The fitter of a steering joint tightens its clamp bolt from one side and cannot reach the other, so the thread there must already be fixed in place. Datum: the outer face of the clamp's cheek, on the bolt's axis.

- Cheek: S355 plate, 6 mm thick, with an 11 mm hole; flat for 11 mm round the axis. The shaft lies against its inner face.
- Bolt: M8 × 1.25, class 10.9, entering from the inner side. At 25 N·m it pulls 15.6 kN, drawing the thread towards the cheek.
- At least 8 mm of engaged thread.
- The joint is painted after assembly, with the thread plugged.
- One per joint, 50,000 a year.

A weld holds the nut against turning, so it is made of low-carbon C10C: cold formed from wire, pierced, tapped and left unplated. It is a projection weld, and a collar flat underneath would have nothing to start the melt. So the collar has a raised ring there, 13 mm in mean diameter, 1 mm wide at its root and 0.6 mm high, which melts into the cheek. It narrows to an edge, where the welding current gathers.

The bolt pulls a 15 mm collar flat against the cheek. The ring outside the 11 mm hole has 82 mm², so the pressure is 15,600/82 = 190 MPa, within what the plate bears. The weld resists turning, and the push of the bolt as it goes in.

A 10.85 mm pilot centres the nut in the hole with 0.15 mm of play. It is 4 mm long, which keeps it 2 mm short of the shaft, and it carries thread as well. With the 5 mm collar that makes 9 mm; the countersink at the outer end takes 0.5 mm and leaves 8.5 mm engaged. The thread's shear is about 15,600/(π × 8 × 8.5) = 73 MPa.

The part in CadQuery (millimetres):

```python
"""Nut. Stands on the cheek at z = 0."""

import cadquery as cq

BOLT_D = 8
NUT_D, NUT_H, NUT_EDGE, NUT_SINK = 15, 5, 1, 9
SPIGOT_D, SPIGOT_H, SPIGOT_PLAY = 11, 4, 0.15  # centres the nut in the cheek
RING_D, RING_W, RING_H = 13, 1, 0.6  # melts into the cheek in welding, which brings the collar down to z = 0

nut = (
    cq.Workplane("XY")
    .circle(NUT_D / 2)
    .extrude(NUT_H)
    .faces(">Z")
    .edges()
    .fillet(NUT_EDGE)
    .faces("<Z")
    .workplane()
    .circle((SPIGOT_D - SPIGOT_PLAY) / 2)
    .extrude(SPIGOT_H)
    .faces(">Z")
    .workplane()
    .cskHole(BOLT_D, NUT_SINK, 90)
)

ring = (
    cq.Workplane("XZ")
    .polyline([((RING_D - RING_W) / 2, 0), (RING_D / 2, -RING_H), ((RING_D + RING_W) / 2, 0)])
    .close()
    .revolve(360, (0, 0, 0), (0, 1, 0))
)

result = nut.union(ring)
```
